Two wheels side by side have to be driven by one gearmotor shaft in a sumo robot, 600 times a year. From the gearbox face outward, the 5.98 mm shaft is 22 mm long, with a flat 2.5 mm from its axis starting at 7 mm; a bracket fills the first 6 mm, and the class gauge ends the room at 35 mm. The wheels are each 10.2 mm wide with half-inch hexagon bores (12.85 mm across flats), must come off with hand tools, and pass on 0.5 N m at stall and 720 N across the pair in a fall, indoors.

Half-inch hexagon bar already has the shape the wheels need, so the 6061-T6 stock drives them without any milling. It is sawn, turned from both ends, reamed to 6 mm and cross-drilled.

The length is 25.9 mm: two wheels, 0.3 mm of end play and a 2.6 mm neck at each end. Each neck is turned to 12 mm and has an 11.5 x 1.1 mm groove for a standard 12 mm retaining ring, so the wheels come off with circlip pliers. The hexagon's ends are chamfered to lead the wheels on.

Starting 7.5 mm from the gearbox face, the hub ends at 33.4 mm, inside the gauge.

Two M4 threads lie 6.3 and 12.3 mm from the inner end, both over the shaft's flat. A 3 mm long set screw on the flat ends 0.85 mm below the hexagon's face, so the wheels slide over it.

The model, in CadQuery:

```python
"""Hub. Along z from the motor's end; the set screws come from +y."""

from math import cos, radians
import cadquery as cq

WHEEL_W = 10.2
HEX = 12.7
END_PLAY = 0.3
HUB_END_D = 12
HUB_END_L = 1.5
HUB_CHAMFER = 0.3
GROOVE_D = 11.5
GROOVE_W = 1.1
HUB_NECK = HUB_END_L + GROOVE_W
HUB_L = 2 * (HUB_NECK + WHEEL_W) + END_PLAY
HUB_BORE = 6  # the gearmotor's 6 mm D-shaft
SET_SCREW = 4
SET_SCREWS_AT = (6.3, 12.3)
HUB_CORNER_D = HEX / cos(radians(30))
HUB_LEAD_IN = 0.9


def hub_profile():
    """(radius, z) of one end, from the face to the hexagon's corners."""
    end, groove, corner = HUB_END_D / 2, GROOVE_D / 2, HUB_CORNER_D / 2
    return [(end - HUB_CHAMFER, 0), (end, HUB_CHAMFER), (end, HUB_END_L), (groove, HUB_END_L), (groove, HUB_NECK),
            (corner - HUB_LEAD_IN, HUB_NECK), (corner + 0.1, HUB_NECK + HUB_LEAD_IN + 0.1)]


end = [(HUB_BORE / 2, HUB_CHAMFER), (HUB_BORE / 2 + HUB_CHAMFER, 0), *hub_profile()]
turned = (
    cq.Workplane("XZ")
    .polyline([*end, *[(r, HUB_L - z) for r, z in reversed(end)]])
    .close()
    .revolve(360, (0, 0, 0), (0, 1, 0))
)
set_screws = (
    cq.Workplane("XZ")
    .pushPoints([(0, at) for at in SET_SCREWS_AT])
    .circle(SET_SCREW / 2)
    .extrude(-HEX)
)
hub = (
    cq.Workplane("XY")
    .polygon(6, HUB_CORNER_D)
    .extrude(HUB_L)
    .intersect(turned)
    .cut(set_screws)
)

result = hub
```
